Students lean on this top of a light robot cart, up to 100 N over bays 200 mm wide; with x from the centre line and y from the front, the frame is 762 mm wide and 1,016 mm long, with M6 nut slots lengthwise at x = ±110, ±140 and ±366 and crosswise at y = 15, 243 and 1,001. Two metal pads, 20 × 140 mm, centred at x = ±60, y = 499, rise 4.3 mm above the frame and carry the arm, which mustn't bear on the top. Behind it a cable cover is bolted with M5 at x = ±61, y = 704 and 934, over a 14 mm cable with its 73 × 43 mm plug and two 4 mm tubes rising near x = 0 to 26, y = 805 to 833; a grommet for a 6.5 mm hole sits at x = −345.5, y = 980; 60 a year.

Low weight and a hard surface point to phenolic laminate. At 4 mm it weighs about 4.3 kg; 2 mm steel would weigh 12 kg. At a true 4.0 mm the pads stand 0.3 mm proud, so the arm rests on metal alone. But this laminate is sold to about ±0.3 mm, and a 4.3 mm sheet would lie flush with the pads and touch the arm: measure each sheet before cutting, and use none over 4.2 mm.

With a 100 N push, a strip 200 mm wide across a bay sags about 1.5 mm, taking 10 GPa. Twenty-two 6.6 mm holes follow the frame's slots. Each pad has a slot 22 × 142 mm, 1 mm clear all round, so the top carries none of the arm's side load. The cable opening is 70 × 110 mm and lets the plug through ready fitted.

All of it is cut flat on the router in one clamping.

The part in FreeCAD (millimetres):

```python
"""Worktop."""

import FreeCAD as App
import Part
from FreeCAD import Vector

WIDTH = 762
DEPTH = 1046
BAR = 30  # 30-series profile with 8 mm slots
HALF = BAR / 2
SIDE_X = WIDTH / 2 - HALF
BACK_Y = DEPTH - BAR
CROSS_Y = 243
REAR_RAIL_Y = BACK_Y - HALF
TOP_BEARER_X = 125
WORKTOP = 4
BEARER_SLOTS = [s * TOP_BEARER_X + e for s in (-1, 1) for e in (-HALF, HALF)]
WORKTOP_SCREWS_ALONG = [(x, y) for x in (-SIDE_X, *BEARER_SLOTS, SIDE_X) for y in (CROSS_Y + BAR, 636)] + [(-SIDE_X, CROSS_Y), (SIDE_X, CROSS_Y)]
WORKTOP_SCREWS_ACROSS = [(0, HALF), (0, CROSS_Y)] + [(x, REAR_RAIL_Y) for x in (-SIDE_X, *BEARER_SLOTS, SIDE_X)]
PAD_R = 10
PAD_GAP = 1
CABLE_HOLE = (0, 800, 70, 110)  # under the cable cover
LIGHT_CABLE = 5
LIGHT_BUSH = (LIGHT_CABLE, 6.5)
CLIP_BLOCK = 3
LIGHT_GROMMET = (HALF - SIDE_X + CLIP_BLOCK + LIGHT_CABLE / 2, 980)  # the light's cable comes up beside the left rails and through the worktop's corner
ARM_Y = 485
BASE_BOLTS = [(x, y) for x in (46, -74) for y in (-60, 60)]  # four M8 on a 120 square
COVER_HALF = 50
COVER_FLANGE = 20
COVER_SCREWS = (-219, -449)
CLEAR = {3: 3.4, 4: 4.5, 5: 5.5, 6: 6.6, 8: 9}

COVER_BOLTS_IN_WORKTOP = [(s * (COVER_HALF + COVER_FLANGE / 2 + 1), ARM_Y - x) for s in (-1, 1) for x in COVER_SCREWS]


def oblong(x0, x1, y0, y1, r, z0, z1):
    """A block with round upright edges."""
    box = Part.makeBox(x1 - x0, y1 - y0, z1 - z0, Vector(x0, y0, z0))
    upright = [e for e in box.Edges if e.BoundBox.XLength < 1e-3 and e.BoundBox.YLength < 1e-3]
    return box.makeFillet(r, upright)


def centred(w, h, r, at, z0, z1):
    return oblong(at[0] - w / 2, at[0] + w / 2, at[1] - h / 2, at[1] + h / 2, r, z0, z1)


def holes(d, z0, z1, at):
    return [Part.makeCylinder(d / 2, z1 - z0, Vector(x, y, z0)) for x, y in at]


def pad_slots():
    """The slots round the arm plate's pads, each under two of the base's bolts."""
    r = PAD_R + PAD_GAP
    slots = []
    for k in (0, 1):
        bolts = BASE_BOLTS[k::2]
        x = bolts[0][1]
        y0, y1 = sorted(ARM_Y - bolt[0] for bolt in bolts)
        wire = Part.Wire([
            Part.Arc(Vector(x - r, y0, 0), Vector(x, y0 - r, 0), Vector(x + r, y0, 0)).toShape(),
            Part.LineSegment(Vector(x + r, y0, 0), Vector(x + r, y1, 0)).toShape(),
            Part.Arc(Vector(x + r, y1, 0), Vector(x, y1 + r, 0), Vector(x - r, y1, 0)).toShape(),
            Part.LineSegment(Vector(x - r, y1, 0), Vector(x - r, y0, 0)).toShape(),
        ])
        slots.append(Part.Face(wire).extrude(Vector(0, 0, WORKTOP)))
    return slots


def make_worktop():
    top = oblong(-WIDTH / 2, WIDTH / 2, 0, BACK_Y, 2, 0, WORKTOP)
    cuts = holes(CLEAR[6], 0, WORKTOP, WORKTOP_SCREWS_ALONG + WORKTOP_SCREWS_ACROSS)
    cuts += pad_slots()
    cuts += holes(CLEAR[5], 0, WORKTOP, COVER_BOLTS_IN_WORKTOP)
    cuts += holes(LIGHT_BUSH[1], 0, WORKTOP, [LIGHT_GROMMET])
    cuts.append(centred(*CABLE_HOLE[2:], 15, CABLE_HOLE[:2], 0, WORKTOP))
    return top.cut(cuts)


result = make_worktop()
Part.show(result)
```
